A sextant's wooden grip is carried at each end by a metal piece that joins it to a pillar on the frame. Design that end piece.

1. Datum: the grip's end face, on its axis. The face is 16 mm across, with a 6.1 mm bore 15 mm deep.
2. An M4 screw crosses the grip's axis at right angles, 10 mm outside the end face.
3. The screw comes through a pillar 8 mm in diameter. The pillar's flat end stands 4 mm from the grip's axis and must seat fully. The screw reaches 6 mm beyond it.
4. Load: up to 30 N at the screw, in any direction.
5. The hand touches it, in salt spray.
6. Needed: 400 a year, two per instrument.

The piece has to turn a bore along the grip into a seat across it. I turn it from brass bar, mill one flat, tap the cross hole M4 and paint it black.

A 6 mm pin, 14 mm long, is cemented into the wood. Bending is worst where the pin leaves the head: 30 N × 10 mm on a 6 mm section is 300/21.2 = 14 MPa, low for brass.

The head is 12 mm in diameter, with its flat 4 mm from the axis. That flat is 2 × √(6² − 4²) = 8.9 mm wide and seats the whole 8 mm pillar; an 11 mm head would give only 7.5 mm. The head is 15.5 mm long, which leaves 3.5 mm of metal beyond the screw hole. The hole runs right through, so the screw cannot bottom.

The model, in FreeCAD:

```python
"""Tang."""

import FreeCAD as App
import Part
from FreeCAD import Vector

HANDLE_SPAN = 77
HANDLE_L = 57
TANG_D, TANG_L, TANG_FLAT = 12, 15.5, 4
TANG_PIN_D = 6
TANG_PIN_L = 14
TANG_HOLE = (HANDLE_SPAN - HANDLE_L) / 2

pin = Part.makeCylinder(TANG_PIN_D / 2, TANG_PIN_L, Vector(0, 0, -TANG_PIN_L))
pin = pin.makeChamfer(0.5, [e for e in pin.Edges if e.CenterOfMass.z < -TANG_PIN_L + 0.01])
flat = Part.makeBox(TANG_D, TANG_D, TANG_L, Vector(TANG_FLAT, -TANG_D / 2, 0))
hole = Part.makeCylinder(4 / 2, 2 * TANG_D, Vector(-TANG_D, 0, TANG_HOLE), Vector(1, 0, 0))

tang = Part.makeCylinder(TANG_D / 2, TANG_L)
tang = tang.makeChamfer(1, [e for e in tang.Edges if e.CenterOfMass.z > TANG_L - 0.01])
tang = tang.cut(flat).cut(hole).fuse(pin).removeSplitter()

result = tang
Part.show(result)
```
